The upper face of a drone's left wing needs an outer skin, bonded to a 1 mm foam core that has a thin liner below; y runs aft from the leading edge at the root. Over a span of 1,655 mm the leading edge goes from y 0 to 55 and the control surfaces' hinge line from y 357 to 196, and the crest falls from 42 mm high at y 160 to 21 mm at y 133. A separate nose strip reaches 10 mm behind the leading edge, the control surfaces' round noses, 8 mm in radius, turn about the hinge line, and the wing sees 3.8 g. Mass is tight, and the shop, which makes 20 a year, cannot laminate in moulds.

Cured glass-epoxy sheet gives a stiff, light face without a laminating mould. It is cut flat with a knife or shears, since a laser chars the resin and gives off toxic fumes. Cured sheet springs back, so it is rolled over a form and held there under vacuum until its bond to the foam has cured. At 0.2 mm the skin weighs about 0.41 m² x 0.37 kg/m² = 0.15 kg, and the foam holds it away from the liner for stiffness.

Flat sheet bends only one way, so the surface runs in straight lines from root to tip. Across the chord it is made of nine flats with eight rolled arcs between them, placed to touch the aerofoil.

The tight curve at the nose is left to the strip. The skin starts 3 mm behind the leading edge and laps 7 mm onto the strip for bonding. At the rear it stops 6.5 mm ahead of the hinge line, where it covers the gap and still clears the control surface's nose. There are no openings in it.

The part in build123d (millimetres):

```python
"""Left upper wing skin."""

import math
from functools import cache
from build123d import *

SKIN, CORE, LINER, RESIN = 0.2, 1, 0.1, 0.05
SANDWICH = SKIN + CORE + LINER + 2 * RESIN
LAYERS = {"skin": (0, SKIN), "core": (SKIN + RESIN, CORE), "liner": (SANDWICH - LINER, LINER)}  # depth under the face, thickness
BOND = 0.2
TUBE_PLUG = (8.9, 28)
UNDERSIDE = 3  # slope of the flat rear underside
SHROUD = 6.5  # the skins end so far ahead of the hinge line
WING = dict(span=1655, lead=(0, 55), hinge=(357, 196), hinge_z=4, nose=8, back=7, crest=(160, 133), top=(42, 21), flat=(130, 123), spar=(10, 22), strip=(1, 1655), lap=10,
            core=(17, 11), touch={1: (0.08, 0.18, 0.33, 0.55, 0.83, 1.04, 1.22, 1.47), -1: (0.07, 0.19, 0.4, 0.72)})
FIN = dict(span=505, lead=(0, 46), hinge=(133, 133), hinge_z=0, nose=6, back=UNDERSIDE, flat=(40, 80), spar=(8, 16), strip=(1, 507), lap=10,
           core=(17, 15), touch={side: (0.22, 0.63) for side in (1, -1)})
ROLL_FLAT = 1.5  # the walls are rolled in arcs; flats at least this wide lie between them, and touch the aerofoil so many of its curves from the nose
STEP = 940  # of the trailing edge, where the flap ends
END_GAP = 1.5
PIN_AT = (280, 6)
REAR_PIN = (12, 1.5, 120)
BARE_NOSE = 3
LOCK_ACCESS = 8
WING_LOCK_X = REAR_PIN[2] - TUBE_PLUG[1] / 2
FLAP_SERVO = dict(length=40.4, width=20, ears=54.5, ear=2.5, holes=(49.5, 10), screw=2.9, up=10, down=26.7, axis=10.1, collar=(13, 1.6))
THIN_SERVO = dict(length=30, width=10, ears=42, ear=1.6, holes=(36, 0), screw=2.2, up=7, down=24, axis=6, collar=(9, 1.2))
SPLINE_H = 3.8
SPLINE_FLOOR = 1.8
FLAP = dict(panel=WING, span=(-7, STEP - END_GAP), chord=88, hinges=(50, 275, 460, 680, 890), link=300, rod=96, servo=FLAP_SERVO, range=[0, 35])
AILERON = dict(panel=WING, span=(STEP, WING["span"] - END_GAP), chord=57, hinges=(980, 1150, 1325, 1470, 1620), link=1300, rod=46, servo=THIN_SERVO, range=[-20, 20])
RUDDERVATOR = dict(panel=FIN, span=(END_GAP, FIN["span"]), chord=47, hinges=(45, 125, 230, 350, 465), link=100, rod=46, servo=THIN_SERVO, range=[-25, 25])
SURFACES = (FLAP, AILERON, RUDDERVATOR)


def tan(degrees):
    return math.tan(math.radians(degrees))


def cos(degrees):
    return math.cos(math.radians(degrees))


def band(outer, inner):
    """The runs round a wall that has these two faces."""
    return [*outer, [outer[-1][-1], inner[-1][-1]], *(run[::-1] for run in inner[::-1]), [inner[0][0], outer[0][0]]]


def face_on(plane, runs):
    lift = lambda run: [plane.from_local_coords(Vector(*p)) for p in run]
    return Face(Wire([Edge.make_line(*lift(run)) if len(run) == 2 else Edge.make_bezier(*lift(run)) for run in runs]))


def at_span(panel, key, x):
    root, tip = panel[key]
    return root + (tip - root) * x / panel["span"]


def sweep_of(panel):
    return math.degrees(math.atan2(panel["hinge"][0] - panel["hinge"][1], panel["span"]))


def hinge_frame(panel, x):
    """On the hinge line at span x: x along it, y toward the trailing edge."""
    return Pos(x, at_span(panel, "hinge", x), panel["hinge_z"]) * Rot(0, 0, -sweep_of(panel))


def foil(panel, x, side, wall=0.0, short=SHROUD, nose=None):
    """The upper (side 1) or lower (-1) face of the aerofoil at span x, from the leading edge to short of the hinge line."""
    lead, hinge = at_span(panel, "lead", x), at_span(panel, "hinge", x)
    cambered = side > 0 and "top" in panel
    slope = tan(panel["back"] if side > 0 else UNDERSIDE)
    height = lambda y: panel["nose"] + side * panel["hinge_z"] + (hinge - y) * slope - wall
    flat = hinge - 26 if cambered else at_span(panel, "flat", x)
    crest = at_span(panel, "crest", x) if cambered else flat - 6
    top = at_span(panel, "top", x) - wall if cambered else height(flat) + 3 * slope
    lead += 1.15 * wall if nose is None else nose
    third = (flat - crest) / 3
    runs = [[(lead, 0), (lead, 0.5 * top - (0.3 if cambered else 0.75) * max(wall, 0)), (lead + 0.42 * (crest - lead), top), (crest, top)],
            [(crest, top), (crest + third, top), (flat - third, height(flat - third)), (flat, height(flat))],
            [(flat, height(flat)), (hinge - short, height(hinge - short))]]
    return [[(y, side * z) for y, z in run] for run in runs]


def wall_corners(panel, x, side, depth, layer="skin"):
    """A layer's front edge, the corners between its flats and its rear edge, so far under the face: y z. Core and liner begin behind the nose strip, on the second flat."""
    first, front = (0, BARE_NOSE) if layer == "skin" else (1, at_span(panel, "core", x))
    curves, at_root = ([Edge.make_bezier(*run) for run in foil(panel, span, side)] for span in (x, 0))
    touches = [(curves[int(u)] @ (u % 1), at_root[int(u)] % (u % 1)) for u in (*panel["touch"][side][first:], 2)]
    flats = [(way.Y / way.X, p.Y - (p.X * way.Y + side * depth) / way.X) for p, way in touches]  # slope, z at y = 0
    front += at_span(panel, "lead", x) + side * depth * touches[0][1].Y
    ys = [front, *((b - a) / (m - n) for (m, a), (n, b) in zip(flats, flats[1:])), at_span(panel, "hinge", x) - SHROUD]
    return [Vector(y, slope * y + z) for y, (slope, z) in zip(ys, [flats[0], *flats])]


def wall_rolls(panel, side, depth, layer):
    """Angle and radius at each corner. The radii are the largest that fit at the tip, and the layers' are concentric."""
    tip = wall_corners(panel, panel["span"], side, 0)
    flats, rolls = [b - a for a, b in zip(tip, tip[1:])], []
    room = [flats[0].length, *(flat.length / 2 for flat in flats[1:])]
    for k, (before, after) in enumerate(zip(flats, flats[1:])):
        angle = math.copysign(before.get_angle(after), before.cross(after).Z)
        radius = math.floor((min(room[k:k + 2]) - ROLL_FLAT / 2) / tan(abs(angle) / 2))
        rolls.append((angle, radius + math.copysign(depth, side * angle)))
    return rolls if layer == "skin" else rolls[1:]


def wall_runs(panel, x, side, depth, layer):
    corners = wall_corners(panel, x, side, depth, layer)
    runs, start = [], corners[0]
    for before, corner, after, (angle, radius) in zip(corners, corners[1:], corners[2:], wall_rolls(panel, side, depth, layer)):
        a, b = ((p - corner).normalized() * radius * tan(abs(angle) / 2) for p in (before, after))
        runs += [[start, corner + a], [corner + a, corner + a / 3, corner + b / 3, corner + b]]
        start = corner + b
    return [*runs, [start, corners[-1]]]


def servo_mid(servo):
    return servo["axis"] - servo["length"] / 2


def spline_top(servo):
    return servo["up"] + servo["collar"][1] + SPLINE_H


def link_frame(surface):
    return hinge_frame(surface["panel"], 0) * Pos(surface["link"], 0)


def bay_frame(surface):
    """On the servo's axis in the plane of its arm, one pushrod ahead of the hinge, level with the flat underside."""
    panel = surface["panel"]
    slope = math.atan(tan(UNDERSIDE) / cos(sweep_of(panel)))
    rise = seat_depth(surface["servo"]) - (panel["nose"] - SANDWICH - BOND) * math.cos(slope)
    return link_frame(surface) * Rot(math.degrees(slope), 0, 0) * Pos(0, -math.sqrt(surface["rod"] ** 2 - rise ** 2), rise)


def seat_depth(servo):
    return servo["width"] / 2 + BOND


def servo_in_bay(servo):
    return Location(Plane.YZ.offset(-SPLINE_FLOOR - spline_top(servo)))


def hatch_plan(servo):
    """Centre, length and width of a servo's hatch, and the places of its screws."""
    inboard, outboard, mid = servo_in_bay(servo).position.X - servo["down"] - 12, 14, servo_mid(servo)
    return ((inboard + outboard) / 2, mid), outboard - inboard, servo["ears"] + 6, [(x, mid + y) for x in (inboard + 4.5, outboard - 4.5) for y in (-11, 11)]


def hatch_window(surface):
    """The opening for the hatch, as it is routed in the lower skin."""
    centre, long, wide, _ = hatch_plan(surface["servo"])
    middle = (bay_frame(surface) * Pos(*centre, -seat_depth(surface["servo"]) - 1)).position
    with BuildSketch() as window:
        with Locations((middle.X, middle.Y)):
            RectangleRounded(long + 1, wide + 1, 4.5, rotation=-sweep_of(surface["panel"]))
    return window.sketch


def lock_window():
    with BuildSketch() as window:
        with Locations((WING_LOCK_X, PIN_AT[0])):
            Circle(LOCK_ACCESS / 2)
    return window.sketch


def skin_windows(panel, side):
    if side > 0:
        return []
    return [hatch_window(surface) for surface in SURFACES if surface["panel"] is panel] + [lock_window()] * (panel is WING)


@cache
def make_layer(name, side, layer):
    """The skin, core or liner of the upper (side 1) or lower (-1) wall of a wing or fin."""
    panel, (depth, thickness) = {"wing": WING, "fin": FIN}[name], LAYERS[layer]
    windows = skin_windows(panel, side)
    with BuildPart() as sheet:
        loft([face_on(Plane.YZ.offset(x), band(*[wall_runs(panel, x, side, under, layer) for under in (depth, depth + thickness)])) for x in (0, panel["span"])], ruled=True)
        for window in windows:
            extrude(window, 30, dir=(0, 0, -1), mode=Mode.SUBTRACT)
    return sheet.part


result = make_layer('wing', 1, 'skin')
```
